An outboard's steering actuator slides 100 mm to each side and must turn a tiller whose pin is 180 mm ahead of the steering axis. Take the pin, steered straight, as the datum. It carries a bronze block, 35 mm square, between two 54 mm washers that are 12 mm apart. The actuator's top face is 1 mm above the lower washer and has four M10 threads, 120 mm to each side, 48 and 100 mm ahead of the pin. The part that joins actuator and block sees 8.3 kN at peak, in salt spray. Full travel must end where the actuator meets its supports. Two engines a boat make 24 a year.

The actuator moves in a line and the pin in an arc, so the block must be able to slide. At 100 mm of travel the pin moves aft by 180 − √(180² − 100²) = 30.3 mm. I give the plate a slot 71 mm long, which lets the block run 33 mm aft and 3 mm ahead. It never reaches the slot's end, so the actuator's supports do the stopping.

The slot is 35.8 mm wide. Its 0.8 mm of play costs 0.25 degrees of steering. The block's flat side spreads 8.3 kN over 35 × 10 mm, or 24 MPa.

The plate is 10 mm thick and runs between the washers with 1 mm on each side. It is laser-cut from 316 for the salt spray, then tumbled and passivated. It tapers from 276 mm wide at the screws to 84 mm at the tip, which keeps at least 43 mm of metal on each side of the slot, measured straight across, and 20 mm beyond it.

The part in CadQuery (millimetres):

```python
"""Tiller plate. It rides on the actuator, between the tiller's two washers. The slider runs in its slot.
The pin, steered straight, stands at x = 0, y = -80. y runs aft, and z = 0 is the plate's underside."""

from math import sqrt
import cadquery as cq

STEER_Y = 100
ROD_AT = (-150, 55)
TILLER = 180
ACTUATOR_STROKE = 200

TILLER_PLATE = 10
SLIDER = (35, 35, 11)
SLOT_PLAY = 0.8
TILLER_SPOT = (0, STEER_Y - TILLER)
SLIDER_RANGE = (-3, round(TILLER - sqrt(TILLER**2 - (ACTUATOR_STROKE / 2) ** 2)) + 3)
PLATE_SCREWS = [(x, y) for x in (120, -120) for y in (ROD_AT[0] + 22, ROD_AT[0] - 30)]

slot = [TILLER_SPOT[1] + end + sign * SLIDER[1] / 2 for end, sign in zip(SLIDER_RANGE, (-1, 1))]
half, front, back = PLATE_SCREWS[0][0] + 18, ROD_AT[0] - 48, ROD_AT[0] + 40

slot_cut = (
    cq.Workplane("XY", origin=(0, sum(slot) / 2, 0))
    .rect(SLIDER[0] + SLOT_PLAY, slot[1] - slot[0])
    .extrude(TILLER_PLATE)
    .edges("|Z")
    .fillet(1)
)

piece = (
    cq.Workplane("XY")
    .polyline([
        (-half, front), (half, front), (half, back), (42, slot[1] + 20), (-42, slot[1] + 20), (-half, back)
    ])
    .close()
    .extrude(TILLER_PLATE)
    .edges("|Z").edges("not >Y").fillet(8)
    .edges("|Z").edges(">Y").fillet(20)
    .cut(slot_cut)
)

holes = cq.Workplane("XY").pushPoints(PLATE_SCREWS).circle(10.5 / 2).extrude(TILLER_PLATE)

result = piece.cut(holes)
```
